A 74 g toy quadcopter flies on four directly driven propellers. This is the one that turns clockwise, seen from above.

Datum: the flat top of the motor's cap.

- The motor shaft, 1.0 mm in diameter and plain, stands 5.0 mm above the datum. The propeller must not rub on the cap.
- Neighbouring shafts are 90 mm apart; keep the disc under 70 mm.
- Thrust: about 30 g at 24,000 rpm, for no more than 1.5 mN m.
- It will hit walls, furniture and fingers, and is pushed on and pulled off by hand.
- An anticlockwise one of the same size is in the kit. The two must be tellable apart without printing.
- 200,000 a year.

Polypropylene, because a blade that strikes a chair leg should bend and come back. It is injection moulded, gated in a dimple on top of the hub so that both blades fill alike.

The disc is 60 mm. The blade's angle falls from 24 degrees at the axis to 6 at the tip, since the tip moves fastest, and it is widest, 8.4 mm in plan, at 16 mm radius. At 24,000 rpm a blade of about 0.14 g pulls some 13 N. Over about 3.7 mm² where it meets the hub that is 3.5 MPa, which PP carries easily. The blades blend into the hub with a 0.3 mm radius.

The hub stands 0.8 mm above the cap, leaving 4.2 mm of shaft inside it. Its bore has three flats round a 0.91 mm circle, which crush onto the shaft and forgive moulding scatter better than a round press fit. One pip under each blade marks clockwise.

The part in CadQuery (millimetres):

```python
"""Propeller CW. z = 0 is the bottom of its hub, 0.8 mm above the flat top of the motor's cap; POD_RIM, MOTOR_TOP and HUB_Z count from 16 mm below that top."""

import math
import cadquery as cq

RIB_GRIP = 0.09  # interference on the bore's flats, which crush
PIP_R, PIP_H, PIP_PITCH = 0.5, 0.2, 1.5  # on the undersides of the blades: one pip for clockwise, two for anticlockwise
SHAFT_D, SHAFT_OUT = 1, 6
POD_RIM = 8
MOTOR_TOP = 15
CAP_H = 8
HUB_D, HUB_H, HUB_GAP = 4.2, 6.6, 0.8
HUB_Z = POD_RIM + CAP_H + HUB_GAP
HUB_BORE = MOTOR_TOP + SHAFT_OUT - HUB_Z
HUB_BORE_D = 1.1
HUB_DIMPLE_D, HUB_DIMPLE = 1, 0.3  # sinks the gate
BLADE_PIPS = 8  # from the shaft
BLADE_BLEND = 0.3
BLADE_Z, BLADE_EDGE = 2.8, 0.4
ROOT_ANGLE, TIP_ANGLE, PROP_R = 24, 6, 30
BLADE_ROWS = [  # radius, leading edge, trailing edge, thickness
    (1, 1.5, -1.7, 1.2), (3.5, 2.3, -2.7, 1.15), (6.5, 3, -3.4, 1.1), (9.5, 3.7, -3.8, 1.05), (13, 4.2, -4, 1), (16, 4.4, -4, 1),
    (19, 4.5, -3.7, 0.95), (22, 4.4, -3.3, 0.9), (25, 3.9, -2.6, 0.85), (27, 3.3, -1.9, 0.8), (28.5, 2.6, -1.2, 0.8), (29.5, 1.8, -0.4, 0.75), (PROP_R, 1, 0.3, 0.7),
]


def lean(height, angle):
    return height * math.tan(math.radians(angle))


def pips(count):
    """Stand out below z = 0, in a row along x."""
    return (
        cq.Workplane("XY")
        .rarray(PIP_PITCH, 1, count, 1)
        .sphere(PIP_R)
        .rotate((0, 0, 0), (1, 0, 0), 90)
        .translate((0, 0, PIP_R - PIP_H))
    )


def blade_face(radius, y):
    """Height of a blade's flat underside; its angle falls evenly from root to tip."""
    return BLADE_Z + lean(y, ROOT_ANGLE + (TIP_ANGLE - ROOT_ANGLE) * radius / PROP_R)


def blade_section(radius, lead, trail, thick, first):
    """Outline of a blade at a radius, drawn from its edge number first."""
    crest = (lead + trail) / 2
    low = [
        cq.Vector(radius, trail, blade_face(radius, trail) + BLADE_EDGE),
        cq.Vector(radius, trail, blade_face(radius, trail)),
        cq.Vector(radius, lead, blade_face(radius, lead)),
        cq.Vector(radius, lead, blade_face(radius, lead) + BLADE_EDGE),
    ]
    top = cq.Vector(radius, crest, blade_face(radius, crest) + min(thick, BLADE_EDGE + (lead - trail) / 5))
    edges = [cq.Edge.makeLine(a, b) for a, b in zip(low, low[1:])]
    edges.append(cq.Edge.makeThreePointArc(low[-1], top, low[0]))
    return cq.Wire.assembleEdges(edges[first:] + edges[:first])


def blended_blades():
    """Both blades on the straight part of the hub, with their roots blended into it."""
    hub = cq.Workplane("XY").circle(HUB_D / 2).extrude(HUB_H - HUB_D / 2).rotate((0, 0, 0), (0, 0, 1), 90)
    for first in range(4):
        blade = cq.Workplane(obj=cq.Solid.makeLoft([blade_section(*row, first) for row in BLADE_ROWS]))
        blades = blade.union(blade.rotate((0, 0, 0), (0, 0, 1), 180))
        for clean in (True, False):
            body = blades.union(hub, clean=clean)
            roots = body.edges().filter(lambda e: 0.5 < abs(e.Center().x) < HUB_D / 2).vals()
            for edges in (roots, roots[::-1], sorted(roots, key=lambda e: e.Length())):
                try:
                    blended = body.newObject(edges).fillet(BLADE_BLEND)
                except Exception:
                    continue
                if blended.val().isValid():
                    return blended
    raise ValueError("the blades' roots cannot be blended")


def propeller_body():
    """Turns anticlockwise."""
    dome = (
        cq.Workplane("XY")
        .sphere(HUB_D / 2, angle1=0)
        .rotate((0, 0, 0), (0, 0, 1), 90)
        .translate((0, 0, HUB_H - HUB_D / 2))
    )
    dimple = cq.Workplane("XY", origin=(0, 0, HUB_H)).circle(HUB_DIMPLE_D / 2).extrude(-HUB_DIMPLE)
    # three flats crush onto the 1 mm shaft
    bore = (
        cq.Workplane("XY")
        .circle(HUB_BORE_D / 2)
        .extrude(HUB_BORE)
        .intersect(
            cq.Workplane("XY")
            .polygon(3, (SHAFT_D - RIB_GRIP) / math.cos(math.pi / 3))
            .extrude(HUB_BORE)
        )
    )
    lead_in = cq.Workplane(obj=cq.Solid.makeCone(HUB_BORE_D / 2 + 0.3, HUB_BORE_D / 2 - 0.2, 0.5))
    return blended_blades().union(dome).cut(dimple).cut(bore).cut(lead_in)


def propeller(count):
    part = propeller_body()
    for x in (-BLADE_PIPS, BLADE_PIPS):
        part = part.union(pips(count).translate((x, 0, BLADE_Z)))
    return part


result = propeller(1).mirror("XZ")
```
